Each end of a model engine's rocking beam needs a pin on which a link can turn. Measure from the beam's back face.
- The beam is 1.5 mm thick, with a 3 mm hole. The pin must stay fast in it for good.
- The link is 1 mm thick with a 2.1 mm hole. It runs from 2.1 to 3.1 mm behind the beam and must not drift toward it.
- Behind the link, a stretchy sleeve keeps it on. The sleeve is 3 mm long with a 1.6 mm bore, and it needs 0.1 mm of gap to the link.
- The link pulls and pushes with 10 N, up to 2,000 times a minute.
- Four go into each engine, so 80,000 a year.

A pin that stays fast in thin strip is best riveted, and 80,000 a year suits cold heading. C10C steel is soft enough for both. It gets 3 µm of nickel.

A 3 mm shank fills the beam's hole. Its end is closed into a head, 3.8 mm across and 0.5 mm high, on the front. Behind the beam, a collar 5 mm across and 2 mm long takes the riveting force and spaces the link, with 0.1 mm of gap.

The journal is 2 mm across, 0.1 mm under the link's hole, and stretches the 1.6 mm sleeve enough to grip. Its 4.5 mm length holds link, gaps and sleeve, with 0.3 mm over.

The link's middle is only 0.6 mm from the collar. Bending is 10 N × 0.6 mm over 0.785 mm³, or about 8 MPa.

The model, in CadQuery:

```python
"""Beam pin. Riveted into the beam; its collar spaces the link, which runs on the thin end."""

import cadquery as cq

BEAM_T = 1.5
PIN_D = 2
RIVET_D, RIVET_HEAD_D, RIVET_HEAD_H = 3, 3.8, 0.5
COLLAR_D, COLLAR_L, JOURNAL_L = 5, 2, 4.5

result = (
    cq.Workplane("XY")
    .circle(COLLAR_D / 2)
    .extrude(-COLLAR_L)
    .edges("%CIRCLE")
    .fillet(0.3)
    .faces("<Z")
    .workplane()
    .circle(PIN_D / 2)
    .extrude(JOURNAL_L)
    .faces(">Z")
    .workplane()
    .circle(RIVET_D / 2)
    .extrude(BEAM_T)
    .faces(">Z")
    .workplane()
    .circle(RIVET_HEAD_D / 2)
    .extrude(RIVET_HEAD_H)
    .faces("<Z or >Z")
    .edges()
    .fillet(0.3)
)
```
